Each axis of a camera gimbal turns on a short shaft, through which the cables also pass. Heights run from the back face of the rear bearing.

- Two 8 x 14 x 4 mm bearings sit at 0 to 4 and 9.5 to 13.5 mm. The shaft must slide into them by hand.
- Between the front bearing and the bell, from 13.5 to 15 mm, a 1 mm shim and a curved spring washer sit on the shaft, both 8.1 mm in bore. The spring has 0.5 mm of room and preloads the bearings with about 10 N.
- The motor's aluminium bell is pressed on from 15 to 19 mm; above it is a recess 10.6 mm wide and 1 mm deep, flush at 20 mm.
- A DIN 471 ring, 0.8 mm thick, on a 0.5 mm shim holds the shaft behind the rear bearing. Behind that sits a ring magnet for the angle sensor, 8 mm in bore and 1.5 mm thick.
- Two 1.8 mm cables run through. Their flat plugs, 5 x 1.8 mm, must pass beside the other cable.
- Peak torque is 0.1 N m, and the load a few newtons. Damp air.
- 450 a year.

The plug sets the bore. In 6 mm, a 5 mm wide plug sits high enough to leave 2.86 mm below it for the other 1.8 mm cable; a 5 mm bore wouldn't pass the plug at all. That leaves a 1 mm wall, and 0.8 mm under the ring's groove, plenty for 0.1 N m.

I turn it from 303 stainless, drill it through and grind the seats. It doesn't rust, cuts freely, and is close to non-magnetic, so it doesn't short the ring magnet's field.

The bearing seats are 0.01 mm under 8 mm and slide in by hand. From 15 mm the diameter grows by 0.04 mm to press into the bell, and a 10 mm head, 1 mm thick, fills the recess and stops the press. The tail runs 3 mm past the rear bearing: shim, a 0.9 mm groove, then the magnet. Both mouths are chamfered by 0.3 mm to spare the cables.

The model, in build123d:

```python
"""Gimbal shaft."""

from build123d import *

JOURNAL = 0.01  # the journals are ground so much under, to g6, and slide in by hand
SHIM_T = 1  # picked in steps of 0.05, to set the spring's height
SPRING_ROOM = 0.5
HEAD_T = 1
PRESS = 0.03
GM_LEN = 20
GM_SEAT = 13.5
GM_SHAFT = 8
GM_BORE, GM_MOUTH = 6, 0.3  # a plug of the harness passes beside the other cable
GM_TAIL = 3
GM_CLIP, GM_CLIP_GROOVE, CLIP_SHIM = (7.6, 0.8), 0.9, 0.5  # DIN 471 ring, on a shim that keeps it off the outer ring
GM_HEAD = 10
GM_CEILING = GM_SEAT + SHIM_T + SPRING_ROOM


def outline(points, plane=Plane.XY, r=0):
    with BuildSketch(plane) as sketch:
        with BuildLine():
            Polyline(*points, close=True)
        make_face()
        if r:
            fillet(sketch.vertices(), r)
    return sketch.sketch


def turned(profile, axis=Axis.Z):
    """Revolves (diameter, length) points about Z or X."""
    revolve(outline([(d / 2, z) if axis == Axis.Z else (z, d / 2) for d, z in profile], Plane.XZ), axis)


def shaft_profile(d, tail, groove, ceiling, top, head):
    """From the tail to the head: the clip's groove (diameter, from, to), the bearings' seat, and the press seat in the bell."""
    seat, (neck, start, end) = d - JOURNAL, groove
    return [(d - 0.6, -tail), (seat, 0.3 - tail), (seat, start), (neck, start), (neck, end), (seat, end), (seat, ceiling - 0.5), (d + PRESS, ceiling),
        (d + PRESS, top - HEAD_T), (head, top - HEAD_T), (head, top)]


GM_GROOVE = (GM_CLIP[0], -CLIP_SHIM - GM_CLIP_GROOVE, -CLIP_SHIM)

mouth = GM_BORE + 2 * GM_MOUTH
with BuildPart() as part:
    turned([(GM_BORE, GM_MOUTH - GM_TAIL), (mouth, -GM_TAIL), *shaft_profile(GM_SHAFT, GM_TAIL, GM_GROOVE, GM_CEILING, GM_LEN, GM_HEAD), (mouth, GM_LEN),
        (GM_BORE, GM_LEN - GM_MOUTH)])

result = part.part
```
